Please draw the nut that preloads a taper roller bearing at the end of a camshaft. It screws into an iron bearing cap with an M72 × 1.5 thread, 15 mm deep from the cap's outer face. Below the thread is a 3 mm relief, then a 68 mm bore with the bearing's outer ring. The ring's back lies 23 mm under the cap's face, and the nut pushes on it.

Everything inside 57 mm turns and must not be touched. Axial load is up to 2.5 kN. There is oil behind the nut and none is allowed out, so it also closes the cap. It must be adjustable from outside in small steps and may not stand above the cap. A set screw in the cap will lock it. Two per machine makes 800 a year.

The nut is adjuster and end cover in one, so I make it a closed disc rather than a ring. It is turned from C45 and blackened, and goes in with thread sealant to hold the oil.

It is 22 mm long. The outer 13 mm carry the thread, and the face ends 1 mm below the cap's. The nose is reduced to 67.5 mm to pass down the bearing's bore. Where the thread begins at the nose, a square edge could catch or cross in the cap's fine thread. The thread is 0.92 mm deep, so that edge has a 1 mm chamfer at 45°. A recess of 59 mm, 8 mm deep, clears all that turns and leaves a ring that pushes only on the outer race. Inside its chamfer that ring has about 635 mm², so 2.5 kN gives 4 MPa.

Two 6 mm holes, 48 mm apart, take a pin spanner. They are blind and 6 mm deep, with 8 mm of steel left under them, so they open no path for oil.

The model, in CadQuery:

```python
"""Cap nut. Sets the bearing's preload. It goes in with thread sealant, and a set screw locks it.

z points out of the cap, and z = 0 lies 10 mm under the cap's outer face.
"""

import cadquery as cq

CAP_BEARING = 13
CAM_BEARING = (40, 68, 19)
CAP_NUT_Z = -4
CAP_NUT_RECESS = (59, 8)
CAP_T = 10
CAP_THREAD = 72
CAP_NUT_HOLES = [(24, 0), (-24, 0)]

nut = (
    cq.Workplane("XY", origin=(0, 0, CAP_NUT_Z))
    .circle(CAP_THREAD / 2)
    .extrude(CAP_T - 1 - CAP_NUT_Z)
    .faces("|Z")  # both ends of the thread; the lower one enters the cap first
    .edges()
    .chamfer(1)
    .faces("<Z")
    .workplane()
    .circle((CAM_BEARING[1] - 0.5) / 2)
    .extrude(CAP_BEARING + CAP_NUT_Z)
    .faces("<Z")
    .edges()
    .chamfer(1)
)
nut = nut.faces("<Z").workplane(origin=(0, 0, 0)).hole(*CAP_NUT_RECESS)
nut = nut.faces(">Z").workplane(origin=(0, 0, 0)).pushPoints(CAP_NUT_HOLES).hole(6, 6)

result = nut
```
